- Ornamental backdrop behind the flame of a candle lamp in a black wall lantern. It should break up the plain back and recall old oil-lamp ironwork.
- Datum: the front face of the lantern's steel back sheet, which is 1.2 mm thick. One 4.5 mm hole in it, level with the lamp's filament, is there for fixing; the rear is reachable before the lantern is hung.
- The lamp's axis is 45 mm in front of the datum. Its glass is 27 mm across, and 20 mm must stay free around it.
- Room: 120 mm across, centred on the hole.
- Heat of a 60 W lamp; damp outdoor air.
- No fixing may show from the front.
- 600 a year.

The lamp's glass starts 31.5 mm from the back sheet, and 20 mm of that must stay free, so I have 11.5 mm of depth. A flat disc uses little of it: 1.52 mm steel on a 4 mm spacer leaves 26 mm to the glass.

Nothing may show in front, so the disc has no hole. An M4 stud is welded to its back and nutted behind the sheet.

It is 98 mm across, well inside the 120 mm. For the ironwork look the rim has eleven notches at seven even places, three single and four in pairs. Each is 5 mm wide at the rim before rounding and about 3.6 mm deep. The notch bottoms are rounded to 0.8 mm and the lobes between them to 2.5 mm, so that no sharp point is left to shed its paint.

A laser cuts the whole outline in one pass with no tool to pay for. The disc is tumbled, and powder coated black once the stud is on.

CAD program (CadQuery, mm):

```python
"""Reflector. Its back is at z = 0, 4 mm in front of the back sheet; z points to the lamp, and x up."""

import math
import cadquery as cq

SHEET = 1.52
REFLECTOR_D = 98
NOTCH_PLACES, NOTCH_SINGLES, NOTCH_SPREAD = 7, (0, 2, 5), 7
NOTCH_W, NOTCH_DEEP, NOTCH_R, LOBE_R = 5, 4.5, 0.8, 2.5

r = REFLECTOR_D / 2
angles = [k * 360 / NOTCH_PLACES + side for k in range(NOTCH_PLACES) for side in ((0,) if k in NOTCH_SINGLES else (-NOTCH_SPREAD, NOTCH_SPREAD))]

notch = (
    cq.Workplane("XY")
    .polyline([(r - NOTCH_DEEP, 0), (r + NOTCH_DEEP, -NOTCH_W), (r + NOTCH_DEEP, NOTCH_W)])
    .close()
    .extrude(SHEET)
)

reflector = cq.Workplane("XY").circle(r).extrude(SHEET)
for a in angles:
    reflector = reflector.cut(notch.rotate((0, 0, 0), (0, 0, 1), a))

# lobes at the rim, then the notch roots
reflector = (
    reflector.edges("|Z")
    .filter(lambda e: math.hypot(e.Center().x, e.Center().y) > r - 0.1)
    .fillet(LOBE_R)
)
reflector = (
    reflector.edges("|Z")
    .filter(lambda e: math.hypot(e.Center().x, e.Center().y) < r - NOTCH_DEEP + 0.1)
    .fillet(NOTCH_R)
)

result = reflector
```
